A plate is needed at the free end of a small linear stage. It supports the ball screw's tip and stops the carriage. Datum: the screw's axis in the stage's outer end plane.

- Screw journal: 4 mm, from 1.6 to 5.4 mm inside the end plane; runs in a 4 x 8 x 3 mm bearing held by retaining compound, put in from the carriage side
- Base: 21 mm below the axis
- From below, 2.8 mm inside the end plane: two M2 x 8 screws, class 12.9, at ±8.2 mm, entering 5.2 mm; two 2 mm dowels at ±12 mm, standing up 3 mm
- A guide rail, 12 mm wide, passes beneath; its top is 13.5 mm below the axis
- A rubber ring, 8 to 12 mm across, strikes round the screw with 175 N
- If the ring is missing, the bare carriage strikes with 350 N, 8.5 mm below the axis
- Room along the screw: 6 mm
- Indoors, 1,000 a year

The stop force sets the shape: 175 N acting 21 mm above the foot, or 350 N acting 12.5 mm above it if the rubber ring is missing. I mill the plate from 6061-T6, 5 mm thick, and anodise it black. Outline, rail notch and bearing seat come from one set-up.

The force tips the plate about its outer lower edge, 2.6 mm from the screws. Each screw pulls 175 x 21 / 2.6 / 2 = 710 N, which class 12.9 bears. The two legs beside the notch see about 60 MPa at the foot. Without the ring, each screw pulls 350 x 12.5 / 2.6 / 2 = 840 N, and the legs see about 70 MPa. An M2 screw of class 12.9 bears 2,000 N, and 6061-T6 yields only above 240 MPa, so both hold.

The notch is 12.3 mm wide and clears the rail by 0.15 mm a side and 0.2 mm above. Round reliefs in its corners let an end mill finish them.

Round the screw, the head has a 7.5 mm radius, so nearly all of the rubber ring lands on metal. The bearing seat is 8.02 mm, which leaves a film for the compound. It is 3 mm deep and ends at a 6.8 mm hole, whose shoulder stops the bearing. A dowel hole and a dowel slot place the foot. There is also one M3 thread below the bearing.

CAD program (CadQuery, mm):

```python
"""End plate. Origin on the screw's axis, in the outer face."""

import cadquery as cq

M2, M3 = 2, 3
PITCH = {M2: 0.4, M3: 0.5}
TAP_RUNOUT = 1.6  # pitches of drilled hole under a blind thread
EDGE = 0.2
MOUTH = 0.15
LEAD_IN = 0.3
PILOT_PLAY = 0.03
BOND_GAP = 0.02  # a seat for retaining compound
WIDTH = 28
BASE_L = 110
BASE_T = 5
AXIS_Z = 26  # heights count from the base's underside; the bearing seat is bored 21 above the foot, within 0.02
END_FOOT_Y = BASE_L - 2.8
END_FOOT_GAP = 16.4
END_FOOT_THREAD = 5.9
DOWEL_D = 2
DOWEL_GAP = 24
DOWEL_SOCKET = 3.5
DOWEL_SLOT_L, DOWEL_SLOT_W = 2.4, DOWEL_D + PILOT_PLAY  # H9 wide; takes up the scatter of the dowels' distance
REAM_STOCK, REAM_RUNOUT = 0.2, 0.6  # on the diameter, and under the reamer's tip
DOWEL_XS = (-DOWEL_GAP / 2, DOWEL_GAP / 2)
END_T = 5
END_HEAD_R = 7.5
SHOULDER_Z, SHOULDER_R = 22.5, 3
NOTCH_W, NOTCH_Z = 12.3, 12.7
DOGBONE_D = 2
CROWN_D, CROWN_Z = 5, 10.7  # a shallow arch in the notch's roof
SPARE_HOLE_Z = 19
END_BEARING = (4, 8, 3)  # MR84: bore, outside, width
END_SEAT_D = END_BEARING[1] + BOND_GAP
END_HOLE_D = 6.8


def drilled_depth(d, thread):
    return thread + TAP_RUNOUT * PITCH[d]


def chamfered_hole(body, points, d, depth=None, lead_in=LEAD_IN):
    return body.pushPoints(points).cskHole(d, d + 2 * lead_in, 90, depth)


def tapped_hole(body, points, d, thread=None):
    """A thread with a chamfered mouth: through, or blind with the tap drill's hole under it."""
    body = chamfered_hole(body, points, d, thread, MOUTH)
    if thread:
        body = body.pushPoints(points).hole(d - PITCH[d], drilled_depth(d, thread))
    return body


def dowel_hole(body, points, depth):
    """Reamed, with the drill's hole under it."""
    body = chamfered_hole(body, points, DOWEL_D, depth)
    return body.pushPoints(points).hole(DOWEL_D - REAM_STOCK, depth + REAM_RUNOUT)


def dowel_slot(body, points):
    """Milled out of a drilled hole, along the row of dowels, with a chamfered mouth."""
    return (
        body.pushPoints(points)
        .slot2D(DOWEL_SLOT_L, DOWEL_SLOT_W)
        .cutBlind(-DOWEL_SOCKET)
        .pushPoints(points)
        .slot2D(DOWEL_SLOT_L + 2 * LEAD_IN, DOWEL_SLOT_W + 2 * LEAD_IN)
        .cutBlind(-LEAD_IN, taper=45)
        .pushPoints(points)
        .hole(DOWEL_D - REAM_STOCK, DOWEL_SOCKET + REAM_RUNOUT)
    )


def dowel_sockets(body):
    """In a plate's foot: the hole places it, and the slot squares it."""
    body = dowel_hole(body, [(DOWEL_XS[0], 0)], DOWEL_SOCKET)
    return dowel_slot(body, [(DOWEL_XS[1], 0)])


shoulder = SHOULDER_Z - AXIS_Z
roof = NOTCH_Z - AXIS_Z

plate = (
    cq.Workplane("XY")
    .moveTo(-END_HEAD_R, 0)
    .lineTo(-END_HEAD_R, shoulder)
    .lineTo(-WIDTH / 2, shoulder)
    .lineTo(-WIDTH / 2, BASE_T - AXIS_Z)
    .lineTo(WIDTH / 2, BASE_T - AXIS_Z)
    .lineTo(WIDTH / 2, shoulder)
    .lineTo(END_HEAD_R, shoulder)
    .lineTo(END_HEAD_R, 0)
    .threePointArc((0, END_HEAD_R), (-END_HEAD_R, 0))
    .close()
    .extrude(END_T)
    .edges("|Z")
    .filter(lambda e: abs(e.Center().y - shoulder) < 1e-3)
    .fillet(SHOULDER_R)
    .faces("|Z")
    .edges()
    .chamfer(EDGE)
)

# The notch clears the rail
plate = (
    plate.pushPoints([(0, roof - NOTCH_Z / 2)])
    .rect(NOTCH_W, NOTCH_Z)
    .cutBlind(END_T)
    .pushPoints([(-NOTCH_W / 2, roof), (NOTCH_W / 2, roof)])
    .circle(DOGBONE_D / 2)
    .cutBlind(END_T)
    .pushPoints([(0, CROWN_Z - AXIS_Z)])
    .circle(CROWN_D / 2)
    .cutBlind(END_T)
)

plate = plate.copyWorkplane(cq.Workplane("XY", origin=(0, 0, END_T)))
plate = chamfered_hole(plate, [(0, 0)], END_SEAT_D, END_BEARING[2])
plate = plate.pushPoints([(0, 0)]).hole(END_HOLE_D)
plate = tapped_hole(plate, [(0, SPARE_HOLE_Z - AXIS_Z)], M3)

plate = plate.copyWorkplane(cq.Workplane("XZ", origin=(0, BASE_T - AXIS_Z, BASE_L - END_FOOT_Y)))
plate = tapped_hole(plate, [(-END_FOOT_GAP / 2, 0), (END_FOOT_GAP / 2, 0)], M2, END_FOOT_THREAD)
plate = dowel_sockets(plate)

result = plate
```
